A torch hose passes through the middle of a robot's wrist, inside a greased gear room. A fixed lining must keep the grease from the hose.

Positions are along the torch axis, from the wrist centre toward the torch:
- Wrist casting: 43 mm bore from 40 to 52 mm, the only fixing. The gear room begins at 52.
- Turning flange: carries a 45 × 52 × 4 mm lip seal at 78 to 82 mm, which slides on from the torch end and runs on the lining. Beyond it the bore is 46 mm as far as 87 mm, then narrows to 40.
- Gears and screw heads stay outside 46 mm diameter.
- Hose: 36 mm outside. It enters at 40 mm and leans hard to either side as the wrist bends.
- The flange turns at up to 100 rpm.
- 400 are needed each year.

Seal and hose leave only a thin ring, from 45 mm down to a little over 36, so I start from drawn precision steel tube, 48 × 38 mm, and turn its outside down to 45 mm. The hose has 1 mm all round. The seal lip slides at π × 0.045 × 100/60 = 0.24 m/s in grease, which is slow for a rubber lip. A drawn surface would leak all the same, since its drawing marks run lengthwise under the lip. The lip's track, from 77 to 83 mm, is therefore plunge-ground to Ra 0.2 to 0.8 µm; the 48 mm tube leaves the stock for it.

One end is turned to 43.06 mm and pressed into the 43 mm bore. The shoulder at 52 mm stops it, so its position needs no measuring.

The hose leans on the entry edge with every bend of the wrist. The bore therefore widens in a bell mouth from 38 to 42 mm over 14 mm. That leaves only about 0.3 mm of wall at the very edge, beside its chamfer, and the casting's bore supports it.

The other end stops at 86 mm, 1 mm short of the flange's step. Its last 3 mm taper to 43 mm, so that the seal's lip opens gently as the flange is pushed on. The piece is blackened.

The part in CadQuery (millimetres):

```python
"""J6 liner."""

import cadquery as cq

LINER_SEAL = (45, 52, 4)
SEAL_RAMP = (1, 3)
WRIST_TOP = 40
J6_ROOF = 52
J6_LINER_SEAT, J6_LINER_OD, J6_LINER_ID, J6_LINER_TO = 43, LINER_SEAL[0], 38, 86
BELL_MOUTH = [(0, 14), (0.5, 7), (1.6, 1), (2, 0)]  # the liner widens as the torch cable's hose bends: by how much, and how far from its mouth


def sealed_tube(bore, seat, od, low, shoulder, high, mouth, size=0.2):
    """A fixed tube: pressed in up to its shoulder, with a ramp at its free end for the seal's lip."""
    wide, long = SEAL_RAMP
    seat_radius = (seat + 0.06) / 2
    points = [
        (seat_radius - size, low),
        (seat_radius, low + size),
        (seat_radius, shoulder),
        (od / 2, shoulder),
        (od / 2, high - long),
        (od / 2 - wide, high),
        (bore / 2 + size, high),
        (bore / 2, high - size),
        *((bore / 2 + wider, low + z) for wider, z in mouth),
    ]
    return cq.Workplane("XZ").polyline(points).close().revolve(360, (0, 0, 0), (0, 1, 0))


result = sealed_tube(J6_LINER_ID, J6_LINER_SEAT, J6_LINER_OD, WRIST_TOP, J6_ROOF, J6_LINER_TO, BELL_MOUTH)
```
